- One of 24 fingers that carry current from a stud to a breaker arm. 720,000 a year.
- Radii run from the contact's axis, heights from its rear end.
- Stud: 35 mm diameter, from the front down to height 35, up to 2 mm off axis.
- Arm: 30 mm neck; its 35 mm head begins at height 13. The finger must hold on to it when the stud is withdrawn.
- Two rings, 1.52 mm thick, undersides at heights 1.5 and 40.5. Their slots, 30 degrees apart and 6.48 mm wide, hold two fingers each; the floors, at radius 24.5, stop them. Fingers lift up to 2.4 mm off the front floor and must stay located lengthwise.
- Four garter springs, 6 mm coils centred on radius 35 at heights 8, 17, 45.5 and 54.5, each pressing inward with 7 to 10 N.
- 26 A continuous, 830 A for 4 s, 2.1 kA peak.
- Greased, indoors. Room: radius 45, height 70.

Current and sliding contact call for silver-plated hard copper. One flat outline does every job, so I stamp it from 3.04 mm strip in a close die; the cut edge is the contact face. Two fingers leave 0.4 mm of play in a slot. At 3.5 mm, two would not go into one slot.

The front nose rests at radius 16.8, so a centred stud lifts it 0.7 mm. Its 5 mm radius runs into a 45 degree lead-in. The rear nose rests at 13.7, 1.3 mm inside the neck's surface, and hooks behind the head.

A notch astride the front ring locates the finger lengthwise. It is 3.2 mm deep, so 0.8 mm still overlaps at full lift, and has 0.5 mm of play on each face. The tail passes through the rear ring's slot.

Spring seats of 3.2 mm radius are 2 mm deep. Between the notch and the nearest seat about 8 mm of copper remains, which carries 26 A at 1.1 A/mm².

The model, in build123d:

```python
"""Contact finger."""

from math import sqrt
from build123d import *

STUD_D = 35  # mate: tulip 35 on fixed contact 35
NOSE_LIFT = 0.7  # a centred stud spreads each nose so far
RING_T = 1.52  # stock sheet
REAR_RING_Z = 1.5
FRONT_RING_Z = 40.5
SLOT_FLOOR = 24.5  # radius on which the fingers rest
FINGER_T = 3.04  # stock strip; its tumbled edges are drawn square
LENGTH = 60
BACK = 34
SHANK = 21.3
MOUTH = 24.2
NOSE = STUD_D / 2 - NOSE_LIFT
NOSE_R = 5
APEX = NOSE - NOSE_R * (sqrt(2) - 1)  # where the nose's two 45 degree flanks meet
NOSE_Z = LENGTH - (MOUTH - APEX)
HOOK = 13.7  # the rear nose closes behind the head of the breaker's contact arm
HOOK_Z = 13.3
HOOK_R = 4.5
END_PLAY = 0.5  # between a ring's face and the finger
CORNER_R = 1.5
EDGE_R = 0.5
SEAT_R = 3.2
SEAT_Z = (8, 17, 45.5, 54.5)
COIL_D = 6
GARTER_R = 35

heel_z = REAR_RING_Z + RING_T + END_PLAY
corners = {
    (BACK, 0): CORNER_R,
    (BACK, LENGTH): CORNER_R,
    (MOUTH, LENGTH): CORNER_R,
    (APEX, NOSE_Z): NOSE_R,
    (SHANK, NOSE_Z - (SHANK - APEX)): CORNER_R,
    (SHANK, HOOK_Z): CORNER_R,
    (HOOK, HOOK_Z): HOOK_R,
    (HOOK, heel_z): HOOK_R,
    (SLOT_FLOOR, heel_z): EDGE_R,
    (SLOT_FLOOR, 0): CORNER_R,
}
with BuildPart() as finger:
    with BuildSketch(Plane.XZ) as outline:
        with BuildLine():
            FilletPolyline(*corners, radius=list(corners.values()), close=True)
        make_face()
        # Notch astride the front ring, deeper than the finger ever lifts
        with Locations((SLOT_FLOOR, FRONT_RING_Z + RING_T / 2)):
            Rectangle(SLOT_FLOOR, RING_T + 2 * END_PLAY, align=(Align.MAX, Align.CENTER), mode=Mode.SUBTRACT)
        fillet(outline.vertices(Select.LAST), EDGE_R)
        # Spring seats
        with Locations([(GARTER_R - COIL_D / 2 + SEAT_R, z) for z in SEAT_Z]):
            Circle(SEAT_R, mode=Mode.SUBTRACT)
        fillet(outline.vertices(Select.LAST), EDGE_R)
    extrude(amount=FINGER_T / 2, both=True)

result = finger.part
```
